A drone motor's shaft joins its bell and propeller to two bearings, turns at 30,000 rpm, lifts with 15 N and takes side knocks when the blades hit something. From the motor's mounting face, the bearings (4 mm bore, inner rings 5.6 mm outside) fill 4.2 to 8.2 and 10 to 14 mm, the bell's 5.5 mm bore runs from 15.2 to 18.8 mm, and above it come a 6.2 mm high propeller hub with a 5.1 mm bore and a 6.8 mm high M5 lock nut. Below the lower bearing an O-ring squeezed to 0.8 mm, a washer and an M2.5 x 4 screw hold the shaft in; 8,000 are needed a year at low cost.

Side knocks set the strength and cost rules out titanium, so the shaft is 42CrMo4: turned, hardened to 32 HRC, ground on the journal and nickel plated. At about 850 MPa yield, the 3.99 mm journal starts to bend at some 535 N on the middle of the propeller hub, 9.9 mm above the middle of the upper bearing.

A 5.2 mm neck rests on the upper inner ring alone. The 6.8 mm collar above it stops the bell and takes the nut's pull, and a 5.53 mm seat presses into the bell.

The top is M5 over 9 mm and ends 1.2 mm above the nut. A 2.5 mm hole, 5 mm deep, saves 0.2 g at the tip and leaves the nut's lowest 3 mm on solid steel. The lower end stops at 3.4 mm, so the washer seats on metal and sets the O-ring's squeeze. Its M2.5 thread is 5.5 mm deep.

The model, in OpenSCAD:

```openscad
// Motor shaft.

$fn = 96;

BEARING_BORE = 4;
BEARING_W = 4;
LOWER_BEARING_Z = 4.2;
UPPER_BEARING_Z = 10;
TUBE_TOP = UPPER_BEARING_Z + BEARING_W;
WEB_Z = 15.2;
SEAT_Z = 18.8;
HUB_BORE = 5.5;
PRESS = 0.03;
COLLAR_D = 6.8;
NECK_D = 5.2;
NECK_H = 0.4;
JOURNAL_PLAY = 0.01;
SHAFT_D = 5;
SHAFT_TOP = 33;
SHAFT_HOLLOW_D = 2.5;
SHAFT_HOLLOW_L = 5;
ORING_SQUEEZED = 0.8;
END_THREAD = 5.5;
END_BORE = 7.5;
SHAFT_Z = LOWER_BEARING_Z - ORING_SQUEEZED;
LEAD_IN = 0.3;
eps = 0.01;

// The shaft's outside as (radius, z), from its lower end up.
function shaft_profile() =
    let (
        journal = (BEARING_BORE - JOURNAL_PLAY) / 2,
        seat = (HUB_BORE + PRESS) / 2,
        top = SHAFT_D / 2
    )
    [
        [journal - 0.2, SHAFT_Z],
        [journal, SHAFT_Z + LEAD_IN],
        [journal, TUBE_TOP],
        [NECK_D / 2, TUBE_TOP],
        [NECK_D / 2, TUBE_TOP + NECK_H],
        [COLLAR_D / 2, TUBE_TOP + NECK_H],
        [COLLAR_D / 2, WEB_Z],
        [seat, WEB_Z],
        [seat, SEAT_Z - 0.8],
        [top, SEAT_Z - LEAD_IN],
        [top, SHAFT_TOP - 0.5],
        [top - 0.5, SHAFT_TOP]
    ];

module shaft() {
    difference() {
        rotate_extrude()
            polygon(concat([[0, SHAFT_Z]], shaft_profile(), [[0, SHAFT_TOP]]));

        translate([0, 0, SHAFT_TOP - SHAFT_HOLLOW_L])
            cylinder(d = SHAFT_HOLLOW_D, h = SHAFT_HOLLOW_L + eps);

        // M2.5 for the retaining screw
        translate([0, 0, SHAFT_Z - eps]) {
            cylinder(d = 2.5, h = END_THREAD + eps);
            cylinder(d = 2.05, h = END_BORE + eps);
        }
    }
}

shaft();
```
